This hand screw parks a crane's mast against slewing, and 2,000 are needed a year. It works radially through the pedestal's wall, which lies between radii 33 and 45 mm from the slewing axis and has an M16×2 thread 112 mm above the bed. Inside turns a spindle with a waist 18 mm wide and 29.5 mm in radius, with eight radial holes 12.5 mm across and 5.5 mm deep; above and below the waist its radius is 32.5 mm. When backed off to free the mast, the screw must still keep the spindle from lifting out. A person pushing the boom puts 260 N·m about the slewing axis. The base plate's top is 15 mm above the bed, under the sweep of the handle, which takes a soft grip with a 14.7 mm bore and a 3 mm closed end. It works outdoors.

Screw and handle are one S355 bar, bent through a right angle, with the straight end threaded and its tip turned, then zinc-plated against the weather.

The tip is a dog 12 mm in diameter and 5 mm long, which fits the 12.5 mm holes. 260 N·m at a mean radius of 27 mm is 9.6 kN. The weakest section is the thread's core where it leaves the wall, 6 mm away: 58 N·m on 13.5 mm gives about 240 MPa, below the 355 MPa yield.

Three turns draw the tip out 6 mm, to a radius of 30.5 mm. That clears the waist but stays 2 mm inside the spindle's larger radius, so the spindle cannot lift out. A fourth turn would use up those 2 mm, and nothing on the screw stops it, so the pedestal needs a label beside the thread: three turns, no more.

The handle's leg is 88 mm long. With the grip's closed end it sweeps 91 mm and passes 6 mm above the base plate. A bead 16 mm across at the free end keeps the stretched grip on.

The part in CadQuery (millimetres):

```python
"""Lock screw, as parked: z runs outward from the dog's tip, which is 24.5 mm from the slewing axis and 112 mm above the bed; -y is down."""

import cadquery as cq

WAIST_D = 59
DOG_D = 12
DOG_L = 5
LOCK_OUT = 82
LOCK_LEG = 88
LOCK_ROD = 15
LOCK_BEND = 20
LOCK_M = 16
LOCK_THREAD = 22
LOCK_TIP = WAIST_D / 2 - DOG_L
LOCK_BEAD = (16, 2)  # the grip stretches over it and stays on


def make_ring(d, bore, t):
    return cq.Workplane("XY").circle(d / 2).circle(bore / 2).extrude(t)


height = LOCK_OUT - LOCK_TIP
path = (
    cq.Workplane("YZ")
    .moveTo(0, 0)
    .lineTo(0, height - LOCK_BEND)
    .tangentArcPoint((-LOCK_BEND, height), relative=False)
    .lineTo(-LOCK_LEG, height)
)
rod = cq.Workplane("XY").circle(LOCK_ROD / 2).sweep(path)
thread = cq.Workplane("XY").circle(LOCK_M / 2).extrude(LOCK_THREAD)

bead_d, bead_l = LOCK_BEAD
bead = (
    cq.Workplane("XZ", origin=(0, -LOCK_LEG, height))
    .circle(bead_d / 2)
    .extrude(-bead_l)
)

result = (
    rod.union(thread)
    .cut(make_ring(LOCK_M + 1, DOG_D, DOG_L))
    .union(bead)
)
```
